A toy's solar panel lies in an open tray, and two clip-on frames hold it down. Design the left one. Places are (from the centre line, back from the front edge), heights from the panel's face, which is flush with the tray's rim.

- Panel edges: 22.8 mm from the centre line and 51.7 mm back. The live cell ends at 21.0 and 50.2 and must not be covered.
- Tray: side wall at 24.5, rear edge at 59.6. Two 4 mm sockets, 3.2 mm deep, at (19.9, 56) and (5.9, 56).
- A ledge under the side wall at 6.8 back, 2.6 mm below the rim and 0.5 mm deep, is free for a fastening.
- From 31 to 56 back another piece lies against the tray's side, from 25 mm outward; its top is at −1.9.
- Foam under the panel, squeezed from 5 to 3.3 mm, pushes it up all the time.
- Fitted by a child without tools, at most 40 N a peg.
- Outdoors in sun; 100,000 a year.

The frame is an L: a side rail, and a rear bar that stops 2.2 mm from the centre line. Both overlap the panel by 0.9 mm. That holds it against the foam and still leaves the cell clear by 0.9 mm at the side and 0.6 mm at the back. The rail's crest stands up to 5.2 mm high, so it can shade the cell's edge in low sun.

Two ribbed pegs, 4.09 mm across and 2.9 mm long, press into the sockets. Their ribs crush, which keeps the push to an estimated 35 N. Being 14 mm apart, they also stop the rail from swinging outward off its catch.

That catch holds the front end. It sits inside a skirt that hangs over the tray's side, and bites about 0.4 mm under the ledge. A window above lets a blade of the mould form it, so no slide is needed. Behind 24 mm the skirt is cut short, to pass at least 0.6 mm above the neighbouring piece.

Moulded ABS suits the clip and the visible surface, but plain ABS fades and turns brittle in the sun. The frame must therefore be moulded in a UV-stabilised grade. The rail is hollowed from below.

The part in build123d (millimetres):

```python
"""Left frame. X = 0 is the centre line, and this frame lies at negative X; Y runs back from the tray's front edge.
Z = 0 lies 0.4 mm below the panel's face, so levels here are 0.4 more than the brief's heights."""

from functools import cache
from math import acos, atan2, cos, degrees, hypot, radians, sin
from build123d import *

def polar(length, angle, start=(0, 0)):
    return start[0] + length * cos(radians(angle)), start[1] + length * sin(radians(angle))


def bearing(a, b):
    return degrees(atan2(b[1] - a[1], b[0] - a[0]))


def apart(a, b):
    return hypot(b[0] - a[0], b[1] - a[1])


PITCH = 7
PEG_CORE = 3.2
PEG_RIBS = 4.09
RIBS = 8
DRAFT = 1
STRAIGHT = 2.9  # the longest seat without draft
EDGE = 0.35
ORIGIN = (0, 0)
TRAY_HALF = 24.5
TRAY_TOP = 0.4
FRAME_IN, FRAME_OUT, FRAME_BAR, FRAME_GAP, FRAME_PEG, FRAME_WINDOW = 21.9, 26.5, (50.8, 59.4), 2.2, (19.9, 56), 6.8
FRAME_CATCH = -2.3
FRAME_BEVEL = [(55.4, 3.1), (FRAME_BAR[1], 1.6), (FRAME_BAR[1], 3.1)]
FRAME_DOWEL = (FRAME_PEG[0] - 2 * PITCH, FRAME_PEG[1])  # keeps the frame from swinging off its catch
FRAME_CREST = [(-0.4, 1.2), (3.5, 3.6), (9, 5.3), (16, 5.6), (30, 5), (48, 3.7), (FRAME_BAR[1], 2.8)]
FRAME_SKIRT = [(-1, -2.2), (3, -3.9), (16, -4.4), (24, -0.6), (FRAME_BAR[1] + 1, -0.9)]


def belt(nodes):
    """The outline round corners (x, y) and circles (x, y, radius), counter-clockwise."""
    nodes = [(n[:2], n[2] if len(n) > 2 else 0) for n in nodes]
    runs = []
    for (a, ra), (b, rb) in zip(nodes, nodes[1:] + nodes[:1]):
        out = bearing(a, b) - degrees(acos((ra - rb) / apart(a, b)))
        runs.append((polar(ra, out, a), polar(rb, out, b), out, b, rb))
    edges = []
    for (start, end, out, centre, r), (onward, _, next_out, _, _) in zip(runs, runs[1:] + runs[:1]):
        edges.append(Edge.make_line(start, end))
        if r:
            edges.append(Edge.make_three_point_arc(end, polar(r, out + (next_out - out) % 360 / 2, centre), onward))
    face = Face(Wire(edges))
    return face if face.normal_at().Z > 0 else -face


def disc(at, d):
    return Face(Wire.make_circle(d / 2)).translate((*at, 0))


def oblong(at, wide, high, turn=0):
    return Face.make_rect(wide, high).rotate(Axis.Z, turn).translate((*at, 0))


def drawn(face, start, end, edge=0, draft=DRAFT):
    """A face extruded from one level to another; it narrows by its draft, and its far edge may be rounded."""
    high = abs(end - start)
    solid = Solid.extrude_taper(face, (0, 0, high), draft) if draft else Solid.extrude(face, (0, 0, high))
    if edge:
        solid = solid.fillet(edge, solid.faces().sort_by(Axis.Z)[-1].outer_wire().edges())
    return (solid if end > start else solid.mirror(Plane.XY)).translate((0, 0, start))


def pad(face, start, end, edge=0, draft=DRAFT, on=Plane.XY):
    add(on * drawn(face, start, end, edge, draft))


def pocket(face, mouth, floor, draft=DRAFT, on=Plane.XY):
    add(on * drawn(face, mouth, floor, 0, draft), mode=Mode.SUBTRACT)


def turned(profile, at=ORIGIN):
    """(radius, level) points revolved about the upright through a place."""
    return Solid.revolve(Face(Wire.make_polygon([(r, 0, z) for r, z in profile])), 360, Axis.Z).translate((*at, 0))


def ribbed_peg(at, root, tip, on=Plane.XY, round_end=False):
    """A fixed peg, fluted: the crests of its ribs crush, and so take up the scatter of the mouldings. An end that shows is round."""
    way, r = (1 if tip > root else -1), PEG_RIBS / 2 + 0.1
    flutes = belt([polar((PEG_RIBS, PEG_CORE)[k % 2] / 2, 180 * k / RIBS, at) for k in range(2 * RIBS)])
    stem = drawn(flutes, root, tip, draft=0)
    if round_end:
        stem += turned([(0, tip - way), (PEG_CORE / 2 - 0.1, tip - way), (r, tip), (0, tip)], at)
    add(on * (stem & turned([(0, root), (r + 0.1, root), (r + 0.1, tip - way * 0.6), (r - 0.5, tip), (0, tip)], at)))


def other_hand(piece):
    with BuildPart() as twin:
        add(piece)
        mirror(about=Plane.YZ, mode=Mode.REPLACE)
    return twin.part


ALONG_X = Plane(origin=(0, 0, 0), x_dir=(0, 1, 0), z_dir=(1, 0, 0))  # places are (y, z), levels x
ALONG_Y = Plane(origin=(0, 0, 0), x_dir=(0, 0, 1), z_dir=(0, 1, 0))  # places are (z, x), levels y


def frame_window():
    """The mould's way down to the frame's catch."""
    return oblong((TRAY_HALF - 0.7, FRAME_WINDOW), 1.5, 2.4)


@cache
def make_right_frame():
    (front, back), wide = FRAME_BAR, FRAME_OUT - FRAME_IN
    nose, skirt_in = FRAME_CREST[0][0], TRAY_HALF + 0.05
    with BuildPart() as frame:
        pad(oblong((FRAME_IN + wide / 2, (nose + back) / 2), wide, back - nose), TRAY_TOP, 7)
        pocket(belt([(nose - 1, FRAME_CREST[0][1]), *FRAME_CREST, (back + 1, FRAME_CREST[-1][1]), (back + 1, 8), (nose - 1, 8)]), 20, 28, 0, ALONG_X)
        pad(belt([(FRAME_GAP, front), (FRAME_IN + 1, front), (FRAME_IN + 1, back - 0.2), (FRAME_GAP, back - 0.2)]), TRAY_TOP, 3, EDGE)
        pocket(belt(FRAME_BEVEL), FRAME_GAP - 1, FRAME_IN, 0, ALONG_X)
        pad(disc((9.5, back - 1), 1.2), 1.5, 3.2)
        pad(oblong(((skirt_in + FRAME_OUT) / 2, (nose + back) / 2), FRAME_OUT - skirt_in, back - nose), TRAY_TOP, -5)
        pocket(belt([(FRAME_SKIRT[0][0], -6), (FRAME_SKIRT[-1][0], -6), *FRAME_SKIRT[::-1]]), 20, 28, 0, ALONG_X)
        pocket(oblong((FRAME_IN + wide / 2 - 0.5, 27), 1.5, 32), TRAY_TOP, 2.8)
        pocket(oblong((FRAME_IN + 0.5, 35), 2, 22), TRAY_TOP, TRAY_TOP + 0.8)
        pocket(oblong((12.4, front + 3.2), 7, 3.4), TRAY_TOP, 1.7)
        for at in (FRAME_PEG, FRAME_DOWEL):
            ribbed_peg(at, TRAY_TOP, TRAY_TOP - STRAIGHT)
        pad(disc(FRAME_PEG, 5), 1.5, 3.8)
        pocket(disc(FRAME_PEG, 3.2), 3.8, 1.4)
        pocket(frame_window(), 7, TRAY_TOP, 0)
        pad(belt([(-3.7, skirt_in + 0.2), (FRAME_CATCH, skirt_in + 0.2), (FRAME_CATCH, skirt_in - 0.45), (-2.7, skirt_in - 0.45)][::-1]),
            FRAME_WINDOW - 1.1, FRAME_WINDOW + 1.1, draft=0, on=ALONG_Y)
    return frame.part


@cache
def make_left_frame():
    return other_hand(make_right_frame())


result = make_left_frame()
```
